- Joins the end brackets of a 400 W servo motor, holds its stator and sheds its heat. Up to 120 °C, splashed; 30,000 a year.
- Datum: motor axis at the rear end, z forward, lead on +x.
- Brackets seat at z 0 and 77.5; their 55.97 mm registers enter 3.4 mm and carry O-rings.
- Stator: steel ring of 56.07 mm, z 17.8 to 65.8, put in from the front, with a film of resin between it and the frame. It must not slip at 3.82 N m.
- A film liner of 55.96 mm lies at z 3.6 to 15.8.
- Four M3 screws run right through at (16, 26.7) and each quarter turn from there.
- M5 mounting screws with 8.5 mm heads pass at (±24.75, ±24.75).
- Lead: 6.5 mm seal nose at z 7.4; two M2.5 screws, 11.5 mm to either side, enter 3.2 mm.
- Room: 62 mm square, free at the lead.

The outline with its hollows, and a raised pad at the lead, suit a die casting in A380, which also carries heat well. The bore is machined to 56 mm, 0.07 mm under the stator. Heated by 180 K, it opens by about 0.22 mm, so the stator drops in; at 120 °C it still grips by about 0.014 mm. That is at nominal sizes: an H7 bore may be 0.03 mm larger, which uses the grip up. The resin then holds the stator: 3.82 N m is 136 N at its surface, or about 0.016 MPa over 8,450 mm².

A shoulder 0.4 mm high at z 17.6 stops the stator, with 0.2 mm left for the radius in its corner. It ramps away by z 16, ahead of the film.

The section is 60 mm square, with 5.5 mm hollows that clear the mounting heads by 1.25 mm. The M3 screws get 4 mm holes, which leave 1.1 mm to the bore.

At the lead's screws a flat side is only 4.5 mm thick, and their drilled holes are 5.2 mm deep. The pad stands 1.6 mm proud, so they end blind.

The model, in CadQuery:

```python
"""Frame. Origin: the middle of the rear end."""

import math
import cadquery as cq

SIDE = 60
BOLT_CIRCLE = 70
FRONT_L = 10.5
FRAME_L = 77.5
FRAME_END = -FRONT_L - FRAME_L
HOLLOW_R, HOLLOW_FLARE = 5.5, 3  # the corner hollows that clear the mounting bolts
EDGE_R = 0.7
LEAD_IN = 0.3
CORE_DRAFT = 3
BOLT_XY = BOLT_CIRCLE / 2 * math.cos(math.radians(45))
SCREW_ALONG, SCREW_OUT = 16, 26.7
TIE_POINTS = [(SCREW_ALONG, SCREW_OUT), (-SCREW_OUT, SCREW_ALONG), (-SCREW_ALONG, -SCREW_OUT), (SCREW_OUT, -SCREW_ALONG)]
TIE_HOLE = 4
FRAME_BORE = 56
EJECTOR_D, EJECTOR_DEPTH, EJECTOR_INSET, EJECTOR_Y = 5.5, 0.25, 4.6, 14.6
POWER_Z, POWER_HOLE = -80.6, 6.5
PAD_L, PAD_W, PAD_R, PAD_H = 30.5, 14, 3, 1.6  # under the lead clamp, so that its threads end blind
PAD_X = SIDE / 2 + PAD_H
CLAMP_PITCH, CLAMP_TAP = 23, (2.5, 0.45, 3.9, 4.6)
STOP_D, STOP_LAND, STOP_RAMP = FRAME_BORE - 0.8, 0.6, 1  # the shoulder that the stator stops on
SHEETS = 96
SHEET_T = 0.5
STACK_L, STACK_MIDDLE = SHEETS * SHEET_T, -46.2
STACK_REAR = STACK_MIDDLE - STACK_L / 2
STOP_Z = STACK_REAR - 0.2  # clear by the radius in the shoulder's corner


def polar(x, y, radius, angle):
    return x + radius * math.cos(math.radians(angle)), y + radius * math.sin(math.radians(angle))


def hollow(x, y, radius, flare=0):
    """A round hollow about (x, y) that opens toward +x and +y."""
    start, middle, end = [polar(x, y, radius, a) for a in (180 + flare, 225, 270 - flare)]
    up, out = polar(*start, SIDE / 3, 90 + flare), polar(*end, SIDE / 3, -flare)
    return (
        cq.Workplane("XY")
        .moveTo(*start)
        .threePointArc(middle, end)
        .lineTo(*out)
        .lineTo(out[0], up[1])
        .lineTo(*up)
        .close()
        .extrude(FRAME_L)
    )


def revolved(points):
    """A half section of (diameter, z) points, revolved about z."""
    return cq.Workplane("XZ").polyline([(d / 2, z) for d, z in points]).close().revolve(360, (0, 0, 0), (0, 1, 0))


def blind_thread(thread, pitch, tapped, drilled):
    """A tapped hole from z = 0 down, with the rest of its tap drill and the drill's point."""
    core = thread - pitch
    return revolved([(0, 0), (thread, 0), (thread, -tapped), (core, -tapped), (core, -drilled), (0, -drilled - 0.3 * core)])


def frame_body():
    """The outside, with the ejectors' marks on the face opposite the leads."""
    body = cq.Workplane("XY").rect(SIDE, SIDE).extrude(FRAME_L)
    corner = hollow(BOLT_XY, BOLT_XY, HOLLOW_R, HOLLOW_FLARE)
    for angle in (0, 90, 180, 270):
        body = body.cut(corner.rotate((0, 0, 0), (0, 0, 1), angle))
    body = (
        body.edges("|Z")
        .filter(lambda e: max(abs(e.Center().x), abs(e.Center().y)) > SIDE / 2 - 0.01)
        .fillet(EDGE_R)
    )
    marks = (
        cq.Workplane("YZ", origin=(-SIDE / 2, 0, FRAME_L / 2))
        .rarray(2 * EJECTOR_Y, FRAME_L - 2 * EJECTOR_INSET, 2, 2)
        .circle(EJECTOR_D / 2)
        .extrude(EJECTOR_DEPTH, taper=10)
    )
    pad = (
        cq.Workplane("YZ", origin=(SIDE / 2, 0, POWER_Z - FRAME_END))
        .placeSketch(cq.Sketch().rect(PAD_L, PAD_W).vertices().fillet(PAD_R))
        .extrude(PAD_H, taper=CORE_DRAFT)
    )
    return body.cut(marks).union(pad)


def frame_bore():
    """The bore from the front end to the rear, as (diameter, z): a lead-in at each end, and the stator's shoulder."""
    mouth, stop = FRAME_BORE + 2 * LEAD_IN, STOP_Z - FRAME_END
    return [(mouth, FRAME_L), (FRAME_BORE, FRAME_L - 0.5), (FRAME_BORE, stop), (STOP_D, stop), (STOP_D, stop - STOP_LAND),
            (FRAME_BORE, stop - STOP_LAND - STOP_RAMP), (FRAME_BORE, 0.5), (mouth, 0)]


frame = frame_body().cut(revolved([(0, FRAME_L), *frame_bore(), (0, 0)]))
frame = frame.cut(cq.Workplane("XY").pushPoints(TIE_POINTS).circle(TIE_HOLE / 2).extrude(FRAME_L))

# the power lead's hole and the clamp's threads
frame = frame.cut(
    cq.Workplane("YZ", origin=(PAD_X, 0, POWER_Z - FRAME_END)).circle(POWER_HOLE / 2).extrude(-SIDE / 4)
)
clamp_thread = blind_thread(*CLAMP_TAP).rotate((0, 0, 0), (0, 1, 0), 90)
for y in (-CLAMP_PITCH / 2, CLAMP_PITCH / 2):
    frame = frame.cut(clamp_thread.translate((PAD_X, y, POWER_Z - FRAME_END)))

result = frame
```
